A hopper's body tips forward about a hinge at the front of its base. Two of these parts, one per side, carry the floor on the inner ends of the hinge pins. Sizes are from the hinge axis.

- The floor's underside is 33 mm above, flat to 358 mm ahead.
- The pin is 30 mm. Between its head and the fixed hinge tube there are 28 mm, and the part needs end play.
- The base's front wall stands 30 mm behind the axis, from 77 mm below to 27 mm above, and its lower edge is rounded to 14 mm. The part must clear it from 0 to 111° of tipping.
- A 20 mm cross plate hangs under the floor, with its rear face 100 mm ahead. It has a slot 26.5 mm wide and 23 mm deep for the part.
- A stuck load puts 45 kN on the part, toward its rear.
- No greasing. 2,000 a year.

The wall 30 mm behind the axis decides this shape. I round the lug to 28 mm about the hinge, so it turns past with 2 mm to spare. Ahead of the lug the lower edge rises at 22°. It would come parallel to the wall only at 112°, just past the end of the swing. From 70 mm ahead the edge runs level, and at 111° it passes the wall's rounded lower edge with 2.3 mm to spare.

The part is S355 plate, 25 mm thick, laser cut, which leaves 3 mm of end play. At 45 kN the pin presses with 45,000/(30 × 25) = 60 MPa. Behind the 31 mm hole 12.5 mm of metal remains, and it shears at 45,000/(2 × 12.5 × 25) = 72 MPa.

Ahead of the lug the rail is 35 mm deep up to the cross plate, where a shoulder butts against the plate's rear face. A nose 23 mm deep passes through the slot and tapers to 3 mm at 350 mm ahead, as the bending dies out. The bore is masked when the rest is painted.

The part in CadQuery (millimetres):

```python
"""Short rail. Its sloping edge clears the base's front wall to the end of the swing.

x runs ahead, and z up from the floor's underside. The hinge axis is at x = 485, z = -33."""

from math import cos, radians, tan
import cadquery as cq

HEAVY = 20
FRONT_X = 455
PIN_D = 30
PIN_PLAY = 1
RECEIVER_D = 60
RAIL_T = 25
HINGE_DROP = 33
BORE = PIN_D + PIN_PLAY
HINGE_X = FRONT_X + RECEIVER_D / 2
CROSS_X = 605
RAIL_FRONT = 835
RAIL_H = 35
RAIL_NECK = 23
RAIL_TIP = 3
SHORT_LUG = 28
LUG_SLOPE = 22
CROSS_REAR = CROSS_X - HEAVY


def lug_run(radius, depth):
    """How far from the hinge the sloping edge of a lug has risen to this depth below the floor."""
    return (HINGE_DROP + radius / cos(radians(LUG_SLOPE)) - depth) / tan(radians(LUG_SLOPE))


def make_rail(*rear_corners):
    """Its shoulder butts on the cross plate; its nose runs through to the front bend of the floor."""
    return (
        cq.Workplane("XZ")
        .polyline([*rear_corners, (CROSS_REAR, -RAIL_NECK), (CROSS_X, -RAIL_NECK), (RAIL_FRONT, -RAIL_TIP), (RAIL_FRONT, 0)])
        .close()
        .moveTo(HINGE_X, -HINGE_DROP)
        .circle(BORE / 2)
        .extrude(RAIL_T / 2, both=True)
    )


heel = HINGE_DROP + SHORT_LUG * tan(radians(45 + LUG_SLOPE / 2))
slope_end = HINGE_X + lug_run(SHORT_LUG, RAIL_H)

result = (
    make_rail((HINGE_X - SHORT_LUG, 0), (HINGE_X - SHORT_LUG, -heel), (slope_end, -RAIL_H), (CROSS_REAR, -RAIL_H))
    .edges("|Y")
    .edges(cq.selectors.NearestToPointSelector((HINGE_X - SHORT_LUG, 0, -heel)))
    .fillet(SHORT_LUG)
    .edges("|Y")
    .edges(cq.selectors.NearestToPointSelector((slope_end, 0, -RAIL_H)))
    .fillet(40)
)
```
